Job: carry a motor's magnet ring on the lower end of a ball screw, and clamp the screw's thrust bearings at the same time.

Measure downward from the lower face of the bottom bearing's inner ring, which is 10 mm in bore and 15 mm outside.
- Screw journal: 8 mm diameter, from 0.3 mm above that face, where the screw's 10 mm bearing seat ends. Its M8 x 1 thread runs from 21 to 33.7 mm, for a lock nut 9.2 mm high.
- Key in the journal: 2 mm wide, 8 long, middle at 14 mm, top 4.8 mm from the axis.
- Magnet ring: bore 26, outside 33.8, 14 long; it must sit from 8 to 22 mm.
- Housing: a 22 mm hole down to 2.5 mm, then 35 mm free.

Peak torque is 1 N m at up to 2,750 rpm. When the lift hits its lower bumper the screw pulls upward with about 1.9 kN, and that goes through this part into the bearing. Yearly need: 200.

The nut's clamping force and the 1.9 kN both run through this piece, so it is one solid sleeve from nut to bearing, 23 mm long, turned from stainless steel 303. That length leaves the nut full thread.

The top 5 mm are a neck of 13 mm diameter. It passes the 22 mm hole and presses on the inner ring only. Its section is about 80 mm², so 1.9 kN adds at most 24 MPa to the clamping stress there. Its end face bears on less: between the ring's 0.3 mm corner and the neck's own chamfer they touch from 10.6 to 12.4 mm diameter, about 32 mm², and 1.9 kN adds up to 58 MPa. 303 yields at about 200 MPa, which leaves some 4.5 kN for the nut's clamping force.

Below it a 29 mm shoulder, 3 mm thick, sets the magnet ring's height: its underside lies at 8 mm. The seat under it is 25.97 mm in diameter, which leaves 0.03 mm for adhesive, and runs 1 mm past the ring.

The 8 mm bore is reamed so that the magnets run true. The keyway is 2 mm wide and reaches 5 mm from the axis, 0.2 mm clear of the key. It is broached through the full length, which leaves 1.5 mm of wall at the neck.

The model, in OpenSCAD:

```openscad
/*
Lift rotor hub.

z = 0 is its lower end, on the lock nut, 23 mm below the bearing's face; z points up.
LIFT_STACK_Z and THRUST_Z are heights of the magnet ring and of that face above the motor housing's underside.
*/

$fn = 96;
eps = 0.01;

LIFT_STACK_Z = 12;
LIFT_STACK = 14;
THRUST_Z = 34;
LIFT_KEY = [2, 8];

LIFT_HUB_Z = LIFT_STACK_Z - 1;
LIFT_HUB_L = THRUST_Z - LIFT_HUB_Z;
LIFT_HUB = [
    [8, LIFT_HUB_L, 0.3],
    [13, LIFT_HUB_L, 0.3],
    [13, LIFT_STACK + 4],
    [29, LIFT_STACK + 4, 0.3],
    [29, LIFT_STACK + 1],
    [25.97, LIFT_STACK + 1],
    [25.97, 0, 0.5],
    [8, 0, 0.3]
];
KEYWAY_TO = 5;

// The point at a distance from one corner towards another.
function towards(from, to, distance) = from + (to - from) * distance / norm(to - from);

function chamfered(profile) =
    let (n = len(profile), corners = [for (p = profile) [p[0] / 2, p[1]]])
    [for (k = [0 : n - 1])
        each (len(profile[k]) > 2
            ? [for (j = [k + n - 1, k + 1]) towards(corners[k], corners[j % n], profile[k][2])]
            : [corners[k]])];

// The section to revolve, from corners [diameter, z] or [diameter, z, chamfer].
module half_section(profile) {
    polygon(chamfered(profile));
}

module hub() {
    difference() {
        rotate_extrude() half_section(LIFT_HUB);
        translate([0, -LIFT_KEY[0] / 2, -eps])
            cube([KEYWAY_TO, LIFT_KEY[0], LIFT_HUB_L + 2 * eps]);
    }
}

hub();
```
